When a robot vacuum's fan stops, dirt must not fall back out of the bin's inlet. Design the valve that closes it.

The inlet is a level opening in the bin, 64 mm wide and 16 mm from front to rear, with a flat rim 1.6 mm wide. Take the opening's centre as datum. Three pegs, 3.2 mm thick and 3 mm tall above the rim, stand 14 mm ahead of it, at 0 and 26 mm to each side. Ribs 1.6 mm wide run past their feet, level with the rim. There is 15 mm of free height above.

Air comes up from below, with several thousand pascals available, and the valve should cost it almost nothing. It should open by about 45 degrees. Dust, hair and some damp pass through. One per robot, 300,000 robots a year.

A sheet of silicone is valve, hinge and seal at once. It bends for years without a pin that hair could wrap, and a steel-rule die cuts it from 0.6 mm sheet.

It is 68 x 29 mm, so it laps the opening by 2 mm at both sides and at the rear. The front reaches over the pegs, where three 3.0 mm holes grip the 3.2 mm pegs. The strip between pegs and opening is the hinge.

Its own weight closes it. At 0.6 mm and 1,150 kg/m³ that is about 7 Pa, next to nothing against the fan, so the air lifts it easily. A thicker sheet would close harder but also bend less freely. The corners are rounded by 3 mm.

The part in FreeCAD (millimetres):

```python
"""Inlet flap. The air lifts it; it falls shut when the fan stops, and keeps the dirt in.

Drawn where it sits in the robot, +y forward and z up: the opening's centre, level with the rim, is at (0, -11, 57.9).
"""

import FreeCAD as App
import Part
from FreeCAD import Vector

WALL = 2
FOAM_GAP = 1.4
WELL_ROOF = 48.7
CHIMNEY = (-32, 32, -19, -3)
BOOT_TOP = WELL_ROOF + WALL + 0.8
WEIR_TOP = BOOT_TOP + FOAM_GAP + 5
FLAP_T = 0.6
FLAP_PEG = 3.2
FLAP_PEGS = [(x, CHIMNEY[3] + 6) for x in (-26, 0, 26)]


def rect(x0, x1, y0, y1, z0, z1, r):
    """A plate with rounded corners."""
    box = Part.makeBox(x1 - x0, y1 - y0, z1 - z0, Vector(x0, y0, z0))
    corners = [e for e in box.Edges if e.BoundBox.ZLength > (z1 - z0) / 2]
    return box.makeFillet(r, corners)


def discs(d, places, z0, z1):
    return [Part.makeCylinder(d / 2, z1 - z0, Vector(x, y, z0)) for x, y in places]


part = rect(CHIMNEY[0] - 2, CHIMNEY[1] + 2, CHIMNEY[2] - 2, FLAP_PEGS[0][1] + 5, WEIR_TOP, WEIR_TOP + FLAP_T, 3)
part = part.cut(discs(FLAP_PEG - 0.2, FLAP_PEGS, WEIR_TOP - 1, WEIR_TOP + FLAP_T + 1))

result = part
Part.show(result)
```
